- Carries the push of an air cylinder to a sliding screwdriver through a spring, and lifts the slide again on the way back.
- Datum: the rod's upper end. The cylinder's M6 male thread enters it by 10 mm, with a lock nut above.
- Spring: 10.7 mm inside, 13.5 mm outside, 56 mm free length, 2 N/mm. It must start at about 30 N.
- The slide's bracket is 10 mm thick with a 7.8 mm hole. At rest its underside is 68 mm below the datum. It is guided elsewhere.
- The bracket may rise 15 mm against the spring, then must meet a solid stop.
- Lifting load: about 13 N besides the spring.
- Spring and bracket have to be threaded on from below.

The lengths follow from the spring. To start at 30 N it must be 15 mm shorter than free, so 41 mm. The bracket's top is at 58 mm, which puts the spring's seat at 17 mm: a collar 15 mm in diameter and 4 mm thick.

Below the collar a 10 mm neck guides the spring from inside and ends at 43 mm. Its shoulder is wider than the bracket's hole, so the bracket stops there after exactly 15 mm.

The rest is 7 mm in diameter and passes the bracket with 0.4 mm all round, since the rod only pushes. A groove 5 mm in diameter takes an E-clip just under the bracket. The clip lifts the slide and is fitted last, so everything slips on from below. The rod ends at 109 mm.

It is turned from 303 stainless, with an M6 thread 12 mm deep in the neck.

The part in CadQuery (millimetres):

```python
"""Spring rod."""

import cadquery as cq

PITCH = {3: 0.5, 4: 0.7, 5: 0.8, 6: 1, 8: 1.25}
FLOAT = 15
PUSHER_Z = 12
PUSHER_T = 10
ROD_COLLAR_T, ROD_THREAD = 4, 12
ROD_TOP, ROD_L, ROD_D, ROD_NECK, ROD_COLLAR, ROD_SEAT, CLIP_D, CLIP_T = 80, 109, 7, 10, 15, 17, 5, 0.7
CLIP_GROOVE = CLIP_T + 0.05


def disc(d, zs):
    """A cylinder on the z axis between two heights."""
    return cq.Workplane("XY", origin=(0, 0, min(zs))).circle(d / 2).extrude(abs(zs[1] - zs[0]))


ROD_STOP = PUSHER_Z + PUSHER_T + FLOAT - ROD_TOP
ROD_GROOVE = PUSHER_Z - CLIP_T - ROD_TOP

# groove for DIN 6799 5
groove = (
    cq.Workplane("XY", origin=(0, 0, ROD_GROOVE))
    .circle(ROD_D)
    .circle(CLIP_D / 2)
    .extrude(CLIP_GROOVE)
)

spring_rod = (
    disc(ROD_D, (-ROD_L, 0))
    .faces("<Z")
    .edges()
    .chamfer(0.5)
    .union(disc(ROD_NECK, (ROD_STOP, 0)))
    .union(disc(ROD_COLLAR, (-ROD_SEAT, ROD_COLLAR_T - ROD_SEAT)))
    .cut(groove)
    # Blind tapped hole, with the core drilled three pitches further.
    .faces(">Z")
    .workplane(origin=(0, 0, 0))
    .cboreHole(6 - PITCH[6], 6, ROD_THREAD, depth=ROD_THREAD + 3 * PITCH[6])
)

result = spring_rod
```
